Base and back of a 4.8 kg bench dosing instrument, 300 a year; x runs from its middle, y back from its front edge, z up from the bench. A plastic shell, 276 mm wide inside and open below and behind, stands over it with its rim at z 5 and its deck's underside at z 123: M3 screws rise into the shell's 8 mm bosses at x ±127, y 16 and 100, five M4 screws come down through the deck at y 289, x −79 to 115 in steps of 48.5, and one M6 at x −121.5, y 287. A piston drive is held by M4 screws from below at x 48.5 and 84.5, y 189 and 271, a 150 by 90 mm circuit board centred at x −40, y 92 must come out downwards, and the rear carries two 8 mm sockets, a 19 by 12.7 mm switch and a nine-pin serial socket and lets out 13 W.

Floor, back and a support for the deck's rear can be one sheet. I laser-cut it from 1.5 mm galvanised steel and bend it with 1.5 mm inside radii, which needs no tool of its own.

The floor is 268 mm wide. At y 299 it turns up into the rear panel, which turns forward again at z 123 as a ledge 21 mm deep. The ledge lies under the deck, and its 5.4 and 8.7 mm holes take clinch nuts for the M4 and M6 screws. Skirts 14 mm high stiffen the floor's sides beside the drive; they begin at y 112, behind the shell's bosses.

An opening of 156 by 96 mm leaves 3 mm round the circuit board, with four holes outside it for a hatch's clinch nuts. All sockets sit in a row at z 32. The switch's window is 19.2 by 12.9 mm, because one of 19 by 12.7 mm, no larger than the switch itself, would leave no play for the laser's tolerance. Above them, 25 slots of 3 by 36 mm let the heat out. The outline and the outer edges of the slots are broken by 0.3 mm, because hands reach them.

The part in build123d (millimetres):

```python
"""Chassis."""

from build123d import *

CLEAR = {2: 2.4, 2.5: 2.9, 3: 3.4, 4: 4.5, 6: 6.6}
RIM_Z = 5
DECK_Z = 126
WALL = 3
FLOOR_SCREWS = [(x, y) for x in (-127, 127) for y in (16, 100)]
STATION_PITCH = 48.5
STATIONS = [115 - STATION_PITCH * k for k in range(4, -1, -1)]
HEAD_X, HEAD_Y, THUMB_Y = STATIONS[3], 192, 289
SHEET, BEND_R, FLOOR_HALF, FLOOR_FRONT, PANEL_Y, LEDGE_Y, CLINCH_HOLE = 1.5, 1.5, 134, 5, 299, 278, 4.2
FLOOR_Z = RIM_Z + SHEET
SKIRT_Y, SKIRT_H, EDGE_BREAK = (112, 284), 14, 0.3
PANEL_Z, JACK_X, SWITCH_X, SERIAL_X, SERIAL_SCREW, OUTLET_X = 32, -105, -72, -25, 12.5, 112
VENT_L, VENT_W, VENT_Z = 36, 3, 88
VENTS = [9 * k for k in range(-12, 13)]
BOARD_X = -40
BOARD_Y = 92
BOARD_W = 150
BOARD_L = 90
HATCH_OPENING = (BOARD_W + 6, BOARD_L + 6)
HATCH_SCREWS = [(x, y) for x in (-60, 60) for y in (-53.5, 53.5)]
DRIVE_SCREWS = [(x, y) for x in (-18, 18) for y in (-3, 79)]
LEFT_X = -121.5
STORE_Y = 287


def top(z):
    return Plane.XY.offset(z)


FLOOR_HOLES = [  # x, y, diameter
    *[(x, y, CLEAR[3]) for x, y in FLOOR_SCREWS],
    *[(HEAD_X + x, HEAD_Y + y, CLEAR[4]) for x, y in DRIVE_SCREWS],
    *[(BOARD_X + x, BOARD_Y + y, CLINCH_HOLE) for x, y in HATCH_SCREWS],
]
PANEL_HOLES = [(JACK_X, 8.1), (OUTLET_X, 8.1), (SERIAL_X - SERIAL_SCREW, CLEAR[3]), (SERIAL_X + SERIAL_SCREW, CLEAR[3])]  # x, diameter
PANEL_WINDOWS = [(SWITCH_X, 19.2, 12.9), (SERIAL_X, 18.5, 10)]  # x, width, height; the switch has 0.2 play
LEDGE_HOLES = [*[(x, THUMB_Y, 5.4) for x in STATIONS], (LEFT_X, STORE_Y, 8.7)]


def cut_edges(sheet):
    """The edges along a bent sheet's outline, on both its faces."""
    rim = [f for f in sheet.faces() if 2 * f.area / f.outer_wire().length < SHEET]
    return [e for f in rim for e in f.edges() if e.length > SHEET + 0.1]


outer_r, ledge_z = BEND_R + SHEET, DECK_Z - WALL
with BuildPart() as skirts:
    with BuildSketch(Plane.XZ.offset(-SKIRT_Y[0])) as channel:
        for radius, z, mode in ((outer_r, RIM_Z, Mode.ADD), (BEND_R, FLOOR_Z, Mode.SUBTRACT)):
            with Locations((0, z)):
                Rectangle(2 * (FLOOR_HALF + radius), RIM_Z + SKIRT_H - z, align=(Align.CENTER, Align.MIN), mode=mode)
            fillet(channel.vertices().filter_by_position(Axis.Y, z - 0.1, z + 0.1), radius)
    extrude(amount=SKIRT_Y[0] - SKIRT_Y[1])
    chamfer(cut_edges(skirts), EDGE_BREAK)
with BuildPart() as chassis:
    with BuildSketch(Plane.YZ) as side:  # floor, rear panel and ledge
        Polygon((FLOOR_FRONT, RIM_Z), (PANEL_Y, RIM_Z), (PANEL_Y, ledge_z), (LEDGE_Y, ledge_z), (LEDGE_Y, ledge_z - SHEET),
                (PANEL_Y - SHEET, ledge_z - SHEET), (PANEL_Y - SHEET, FLOOR_Z), (FLOOR_FRONT, FLOOR_Z), align=None)
        fillet(side.vertices().group_by(Axis.X)[-2], BEND_R)
        fillet(side.vertices().group_by(Axis.X)[-1], outer_r)
    extrude(amount=FLOOR_HALF, both=True)
    chamfer(cut_edges(chassis), EDGE_BREAK)
    add(skirts.part)
    with BuildSketch(top(RIM_Z)):
        for x, y, d in FLOOR_HOLES:
            with Locations((x, y)):
                Circle(d / 2)
        with Locations((BOARD_X, BOARD_Y)):
            RectangleRounded(*HATCH_OPENING, 3)
    extrude(amount=SHEET, mode=Mode.SUBTRACT)
    with BuildSketch(Plane.XZ.offset(-PANEL_Y)):
        for x, d in PANEL_HOLES:
            with Locations((x, PANEL_Z)):
                Circle(d / 2)
        for x, width, height in PANEL_WINDOWS:
            with Locations((x, PANEL_Z)):
                Rectangle(width, height)
        with Locations(*[(x, VENT_Z) for x in VENTS]):
            SlotOverall(VENT_L, VENT_W, rotation=90)
    extrude(amount=SHEET, mode=Mode.SUBTRACT)
    chamfer([e for e in chassis.edges(Select.LAST).group_by(Axis.Y)[-1] if abs(e.center().Z - VENT_Z) < VENT_L], EDGE_BREAK)
    with BuildSketch(top(ledge_z)):
        for x, y, d in LEDGE_HOLES:
            with Locations((x, y)):
                Circle(d / 2)
    extrude(amount=-SHEET, mode=Mode.SUBTRACT)

result = chassis.part
```
